This is the front half of a toy robot's pelvis. It closes on the back half at the seam, y = 0, and together they hold both legs to the torso. Heights are from the hip axis, x from the middle.

- Legs: each turns on a fixed journal on the hip axis, 10 mm round. It reaches in to x 7.6, and is flattened to 8 mm square as far as x 14.5 and again from x 16.5 to 19.2; the round collar between keeps it from sliding out. The leg's round face, 25 across, runs at x 19.2.
- Torso: its floor lies between heights 18.3 and 19.9, with an opening 20.2 wide that reaches 7 forward of the seam. Inside, its front bosses end 1.6 forward of the seam at x ±18.5, height 27.5; 2.3 mm screws pass there.
- Leads: four of 0.8 mm come down through the waist into the journals.
- Back half: its screw tube, 7.3 across, crosses the seam at x 0, height 7.3, and ends 9 forward of it. This half's boss enters the tube's 5 mm mouth by 1 mm.

A child forcing a foot puts 2.2 N m on either journal about the hip axis, and 2.5 N m on the waist. We build 60,000 a year.

The journals' torque decides this half. A twisted square tries to wedge the two halves apart, so they are held on both sides of the hip axis: a 2.3 mm screw at height 7.3, and two 3 mm pegs at height -12.5, cemented 5 mm deep into the back half.

Each journal sits in half-square seats, 4.05 mm either side of the axis. One is in the side wall; the other is cut in two ribs, 2.4 thick, further in. The spread between them takes the leg's tilt. A shallow disc on each flank gives the leg's face something to run on. It is slightly coned, so the gap grows from 0.2 beside the journal to 0.4 at the face's edge.

At the waist a hollow spigot passes the torso's floor, and its flange, 12.3 to each side, bears on top and takes the pitch. Two ears, 1.6 thick, fill the gap at the torso's bosses, so the torso's own screws clamp them.

It is injection moulded in ABS with 1.6 walls.

The part in FreeCAD (millimetres):

```python
"""Pelvis front."""

import math
import FreeCAD as App
import Part
from FreeCAD import Vector

WAIST_Z = 168                        # the torso's origin
LEG_X = 32.5
HIP_Z = 150
WALL = 1.6
DRAFT = 1
PLAY = 0.1                           # a side, between mouldings that locate each other
FAR = 40                             # bosses and ribs run this far, and end in the wall
TORSO_BOTTOM = 0.3
WAIST = (10, 7, 2.3)                 # the pelvis's spigot: half width, half depth, flange
WAIST_SCREW = (18.5, 9.5)            # the torso's lower screws
WAIST_EAR = [(8.6, 20.6, 0), (14.5, 20.6, 0), (23, 27.8, 2.7), (19, 32, 2.7), (8.6, 23.5, 0)]      # on the pelvis, for those screws to clamp
PELVIS = [(0, 18.2, -18.5, 17.9, 7, 4.5), (14.5, 17.9, -18.2, 17.6, 7, 4.5), (19.5, 16.4, -14.6, 14.6, 11.5, 3.2), (21, 15.7, -13, 10.5, 13, 2.5)]
PELVIS_PEGS, PELVIS_PEG = [(-6, -12.5), (6, -12.5)], (3, 5)      # cemented, so that the hips' stops can't prise the halves apart
HIP_DRUMS = {1: (23, 12.8), -1: (25, 13.3)}  # outer cap and inner drum: diameter, reach from the leg's centre
HIP_SQUARE = 8

FRONT = Vector(0, -1, 0)
BACK = Vector(0, 1, 0)


def lean(length, angle=DRAFT):
    return abs(length) * math.tan(math.radians(angle))


def oblong(x0, x1, z0, z1):
    return [(x0, z0, 0), (x1, z0, 0), (x1, z1, 0), (x0, z1, 0)]


def outline(corners, y, inset=0):
    """A closed wire at y through convex corners (x, z, radius), anticlockwise in x and z, drawn in by inset."""
    points, ends = [Vector(x, y, z) for x, z, _ in corners], []
    for k, (_, _, r) in enumerate(corners):
        a = (points[k] - points[k - 1]).normalize()
        b = (points[(k + 1) % len(points)] - points[k]).normalize()
        half_turn = a.getAngle(b) / 2
        inward = Vector(-a.z - b.z, 0, a.x + b.x).normalize()
        p = points[k] + inward * (inset / math.cos(half_turn))
        r = max(r - inset, 0.2) if r else 0
        reach = r * math.tan(half_turn)
        ends.append((p - a * reach, p + inward * (r / math.cos(half_turn) - r), p + b * reach))
    edges = []
    for this, following in zip(ends, ends[1:] + ends[:1]):
        if (this[0] - this[2]).Length > 1e-6:
            edges.append(Part.Arc(*this).toShape())
        if (this[2] - following[0]).Length > 1e-6:
            edges.append(Part.LineSegment(this[2], following[0]).toShape())
    return Part.Wire(edges)


def prism(corners, y0, y1, draft=DRAFT):
    """An outline drawn from y0 to y1; it narrows by draft, or widens if that is negative."""
    return Part.makeLoft([outline(corners, y0), outline(corners, y1, lean(y1 - y0, draft))], True, True)


def pair(shape):
    """A shape and its mirror image on the other hip."""
    return [shape, shape.mirror(Vector(0, 0, 0), Vector(1, 0, 0))]


PELVIS_SCREW = (0, 7.3)
SCREW_D, SCREW_SEAT = 2.3, -8
HIP_FACE = LEG_X - HIP_DRUMS[-1][1] - PLAY       # where the legs bear on the pelvis
HIP_WALL = PELVIS[0][1] - WALL
JOURNAL_END, CRADLE, CRADLE_PITCH = HIP_WALL - 9, 2.4, 4      # two ribs seat the journal's end


def pelvis_body(inset=0):
    depths = [-0.5] + [row[0] - inset * share for row, share in zip(PELVIS[1:], (0.2, 0.6, 1))]
    body = Part.makeLoft([outline([(-a, z0, r0), (a, z0, r0), (a, z1, r1), (-a, z1, r1)], -y, inset)
                          for y, (_, a, z0, z1, r0, r1) in zip(depths, PELVIS)], True, True)
    half, depth, flange = WAIST
    floor = WAIST_Z - HIP_Z + TORSO_BOTTOM + WALL + PLAY
    top = floor + 3 if inset else floor + 1
    spigot = prism(oblong(inset - half, half - inset, 14, top), 0.5, inset - depth)
    if inset:
        return body.fuse(spigot)
    return body.fuse([spigot, prism(oblong(-half - flange, half + flange, floor, floor + WALL), 0.5, -depth - flange, 0.6)])


def pelvis_notches():
    """The square seats of the hip journals; their floors close on the journals' flats."""
    half = HIP_SQUARE / 2 + 0.05
    return pair(prism(oblong(JOURNAL_END - 0.5, HIP_FACE + 1, -half, half), 1, -HIP_SQUARE / 2, 0.5))


def hip_seats(behind):
    """The discs that the legs bear on."""
    x0, x1 = HIP_WALL + 0.6, HIP_FACE - 0.35
    disc = Part.makeCylinder(13.5, x1 - x0, Vector(x0, 0, 0), Vector(1, 0, 0))
    disc = disc.fuse(Part.makeCone(13.5, 0, HIP_FACE - x1, Vector(x1, 0, 0), Vector(1, 0, 0)))
    return pair(disc.cut(behind))


def waist_ears():
    """They lie between the torso's lower bosses."""
    x, z = WAIST_SCREW
    hole = Part.makeCylinder(1.25, 6, Vector(x, -3, z + WAIST_Z - HIP_Z), BACK)
    return pair(prism(WAIST_EAR, 0, -WALL).cut(hole))


def screw_boss():
    """A hollow boss with its tip at the seat; it thickens toward its root."""
    x, z = PELVIS_SCREW
    hole, d = round(0.78 * SCREW_D, 1), round(2.1 * SCREW_D, 1)
    tip, length = Vector(x, SCREW_SEAT, z), FAR + SCREW_SEAT
    outside = Part.makeCone(d / 2, d / 2 + lean(length, 0.6), length, tip, FRONT)
    return outside.cut(Part.makeCone(hole / 2, max(hole / 2 - lean(length, 0.55), 0.3), length, tip, FRONT))


def peg_foot(x, z):
    foot = max(PELVIS_PEG[0] / 2 + 0.3, 1.6)
    return Part.makeCone(foot, foot + 0.5, FAR - 0.1, Vector(x, -0.1, z), FRONT)


def peg(x, z):
    """A locating peg with a lead-in."""
    r, length = PELVIS_PEG[0] / 2, PELVIS_PEG[1]
    shank = Part.makeCylinder(r, length - 0.3, Vector(x, -0.1, z), BACK)
    return shank.fuse(Part.makeCone(r, r - 0.3, 0.4, Vector(x, length - 0.4, z), BACK))


def make_pelvis_front():
    behind = Part.makeBox(400, 200, 400, Vector(-200, 0, -200))      # all that lies past the parting
    fittings = [screw_boss()]
    for k in range(2):
        x = JOURNAL_END + 0.3 + k * CRADLE_PITCH
        fittings += pair(prism(oblong(x, x + CRADLE, -8.5, 8.5), 0, -FAR, -0.6))
    fittings += [peg_foot(x, z) for x, z in PELVIS_PEGS]

    # hollow the body, leave the fittings standing in it, and trim it at the parting
    room = pelvis_body(WALL).cut(fittings)
    part = pelvis_body().cut(room).cut(behind)
    part = part.fuse([peg(x, z) for x, z in PELVIS_PEGS] + hip_seats(behind) + waist_ears()).removeSplitter()
    return part.cut(pelvis_notches()).removeSplitter()


result = make_pelvis_front()
Part.show(result)
```
